Each driven wheel of a cleaning robot gets its torque from this last gear: 0.15 N m in steady running and 0.5 N m at a stall, at 82 rpm. Take the inner face of the axle's bush as datum. The axle is 5.94 mm thick and ends in an 8 mm hexagon head that occupies 1.8 to 4.6 mm above the datum. An acetal pinion of 12 teeth, module 0.6, 20°, profile shift +0.35, runs 16.2 mm from the axle at 0.3 to 5.3 mm; above 5.3 mm its larger wheel sweeps past. The gear also takes the axle's thrust against the bush, in a greased, closed case. With two in a robot, 400,000 are made a year.

A centre distance of 16.2 mm with a 12-tooth pinion asks for 42 teeth, and the pinion's +0.35 shift for −0.35 here. I mould the gear in PA6, because unlike plastics wear better together than acetal on acetal.

The teeth are 4 mm wide, from 0.6 to 4.6 mm, which clears the wheel above by 0.7 mm. A hexagon socket takes the axle's head flush, so no pin or key is needed. At 0.5 N m its flats see about 20 MPa near the corners. The axle drops in from above through a chamfered mouth, and the head's shoulder traps the gear.

A 9 mm hub face stands 0.2 mm off the bush and takes the thrust. An annular recess underneath, 2 mm deep, leaves a 2 mm web beside a 1.8 mm rim, which keeps the teeth true.

CAD program (CadQuery, mm):

```python
"""Output gear. The datum, the inner face of the axle's bush, lies at z = 1.8 (PLATE)."""

import math
import cadquery as cq

MODULE, SHIFT, BACKLASH = 0.6, 0.35, 0.12
OUTPUT_TEETH = 42
PLATE = 1.8
OUTPUT_Z = (2.4, 6.4)
AXLE_HEX = 8
AXLE_SHOULDER = 3.6


def polar(r, angle):
    return r * math.cos(math.radians(angle)), r * math.sin(math.radians(angle))


def level(z):
    return cq.Workplane("XY", origin=(0, 0, z))


def teeth(count, shift, z):
    """An involute gear's outline, with a tooth on +x."""
    pitch_r, pressure = MODULE * count / 2, math.radians(20)
    base, root, tip = pitch_r * math.cos(pressure), pitch_r + MODULE * (shift - 1.25), pitch_r + MODULE * (shift + 1)
    involute = lambda a: math.tan(a) - a
    thick = MODULE * (math.pi / 2 + 2 * shift * math.tan(pressure)) - BACKLASH / 2
    half = lambda r: math.degrees(thick / 2 / pitch_r + involute(pressure) - involute(math.acos(min(base / r, 1))))
    flank = [(r, half(r)) for r in (root, (root + tip) / 2, tip)]
    outline = level(z).moveTo(*polar(root, -flank[0][1]))
    for a in (360 * k / count for k in range(count)):
        rise, fall = [polar(r, a - h) for r, h in flank], [polar(r, a + h) for r, h in flank[::-1]]
        outline = (
            outline.threePointArc(rise[1], rise[2])
            .lineTo(*fall[0])
            .threePointArc(fall[1], fall[2])
            .lineTo(*polar(root, a + 360 / count - flank[0][1]))
        )
    return outline.close()


def lead_in(d, z, size):
    """The chamfer at the mouth of a bore that runs downward from z."""
    deep = z - (size + 0.2)
    return (
        cq.Workplane("XZ")
        .polyline([(0, z), (d / 2 + size, z), (d / 2 - 0.2, deep), (0, deep)])
        .close()
        .revolve(360, (0, 0), (0, 1))
    )


gear = teeth(OUTPUT_TEETH, -SHIFT, OUTPUT_Z[0]).extrude(OUTPUT_Z[1] - OUTPUT_Z[0])
gear = gear.union(level(PLATE + 0.2).circle(9 / 2).extrude(OUTPUT_Z[0] - PLATE - 0.2))
gear = gear.cut(level(OUTPUT_Z[0]).circle(19.6 / 2).circle(13 / 2).extrude(2))
gear = gear.cut(
    level(AXLE_SHOULDER)
    .polygon(6, 2 * (AXLE_HEX + 0.05) / math.sqrt(3))
    .extrude(OUTPUT_Z[1] - AXLE_SHOULDER)
)
gear = gear.cut(level(PLATE).circle(6 / 2).extrude(OUTPUT_Z[1] - PLATE))
gear = gear.cut(lead_in(AXLE_HEX + 0.8, OUTPUT_Z[1], 0.6))

result = gear
```
